- One of two linings in a slipping clutch, which lets a combat robot's bar stop in a hit while its shaft runs on.
- It lies loose between a steel face of 76 mm outside diameter and the bar's aluminium face, which begins at 52 mm diameter.
- The shaft through the middle measures 44.97 mm. One lining's steel face is a shoulder of this shaft, with a 0.8 mm fillet at its root.
- A spring squeezes the stack with 3.8 kN.
- The two linings together should slip at about 60 N m.
- Slip is brief, at up to 2,470 rpm, dry, with some heat.
- There is room for up to 2.5 mm of thickness.
- It should wear in place of the metal faces, and be cheap to replace.
- Two a year, plus spares.

Dry slip against both steel and aluminium wants a lining that neither welds to them nor melts. Phenolic laminate does this, with a friction of about 0.25, and it is softer than either face, so it is the piece that wears.

The outside matches the steel face at 76 mm. Contact then runs from 52 to 76 mm, at a mean radius of 32 mm, and two faces give 2 x 3,800 x 0.032 x 0.25 = 61 N m. The friction value is an estimate, so the spring's force is to be set by a slip test. Pressure is 3,800 / 2,400 mm² = 1.6 MPa.

The bore is 47 mm, 1 mm clear of the shaft all round, so the disc never grips the shaft. At the shoulder, though, the fillet reaches 44.97 + 2 x 0.8 = 46.6 mm, which leaves only 0.2 mm all round. A sharp-edged disc further off centre would ride up the fillet and be clamped askew. So one edge of the bore has a 1 mm x 45° chamfer, to be fitted towards the shoulder; the other lining can lie either way up. The chamfer is 1 - 0.8 = 0.2 mm wider than the fillet, so it clears it even where the bore touches the shaft. It ends at 49 mm, inside the contact, so it costs no grip. At 2 mm it is stock sheet. It has no holes or keys, since it may slip on either side. It is routed from sheet taped to the table, which holds a thin ring flat without clamps. A 90° V-cutter then cuts the chamfer from above.

The part in FreeCAD (millimetres):

```python
"""Friction disc."""

import FreeCAD as App
import Part
from FreeCAD import Vector

DISC_D = 76
DISC_BORE = 47
DISC_T = 2
BORE_CHAMFER = 1  # clears the 0.8 fillet at the shaft's shoulder; this edge is fitted towards it

profile = Part.makePolygon([
    Vector(DISC_BORE / 2, 0, BORE_CHAMFER),
    Vector(DISC_BORE / 2 + BORE_CHAMFER, 0, 0),
    Vector(DISC_D / 2, 0, 0),
    Vector(DISC_D / 2, 0, DISC_T),
    Vector(DISC_BORE / 2, 0, DISC_T),
    Vector(DISC_BORE / 2, 0, BORE_CHAMFER),
])

result = Part.Face(profile).revolve(Vector(0, 0, 0), Vector(0, 0, 1), 360)
Part.show(result)
```
